A toothed belt links the screws of a lift and has to be led round some motors. It bends backwards over rollers, four to a machine, 1,200 a year. This note covers the roller only.

The belt is 16 mm wide and runs level, so the roller's axis is vertical. Its smooth back must pass 25 mm from the axis. Two sealed bearings, 12 x 28 x 8, sit one on the other on a fixed post, centred on the belt's height. The post's shoulder below them is 16 mm across. A washer above them is 17 mm across and doesn't turn.

The belt pulls up to 0.3 kN, so no more than 0.6 kN reaches the roller, at about 230 rpm. Flanges on the pulleys keep the belt in track. The roller must not slide down its bearings in years of indoor use.

With the belt's back 25 mm from the axis, the roller is 50 mm in diameter. Because the pulleys already guide the belt, it needs no flanges and stays a plain ring, turned from 6061.

It is 19 mm long: the 16 mm of bearings and 1.5 more at each end, which also leaves the belt 1 mm of running face on either side, inside the chamfers.

The bearing seat is 27.98 mm, a light press on the turning outer rings. A press fit in aluminium could creep, so the upper end has an inward lip, 1.5 mm deep and 1.5 thick. The roller hangs by it on the upper bearing and can't slide down. The lip's opening is 25 mm, clear of the 17 mm washer. Seat and running face are turned in one chucking, so that the belt's tension doesn't pulse.

CAD program (build123d, mm):

```python
"""Idler roller."""

from build123d import *

LEAD_IN = 0.5
IDLER_D = 50
IDLER_LIP = 1.5
IDLER_BEARING = (12, 28, 8)
IDLER_TIGHT = 0.02


def outline(points, plane=Plane.XY, radius=0):
    with BuildSketch(plane) as sketch:
        with BuildLine():
            Polyline(*points, close=True)
        make_face()
        if radius:
            fillet(sketch.vertices(), radius)
    return sketch.sketch


def lathe(points):
    """A half section through (radius, z), to revolve about Z."""
    return outline(points, Plane.XZ)


seat, outer, width, c = (IDLER_BEARING[1] - IDLER_TIGHT) / 2, IDLER_D / 2, 2 * IDLER_BEARING[2], LEAD_IN
with BuildPart() as roller:
    revolve(lathe([(seat + c, -IDLER_LIP), (outer - c, -IDLER_LIP), (outer, c - IDLER_LIP), (outer, width + IDLER_LIP - c), (outer - c, width + IDLER_LIP),
                   (seat - IDLER_LIP, width + IDLER_LIP), (seat - IDLER_LIP, width), (seat, width), (seat, c - IDLER_LIP)]), Axis.Z)

result = roller.part
```
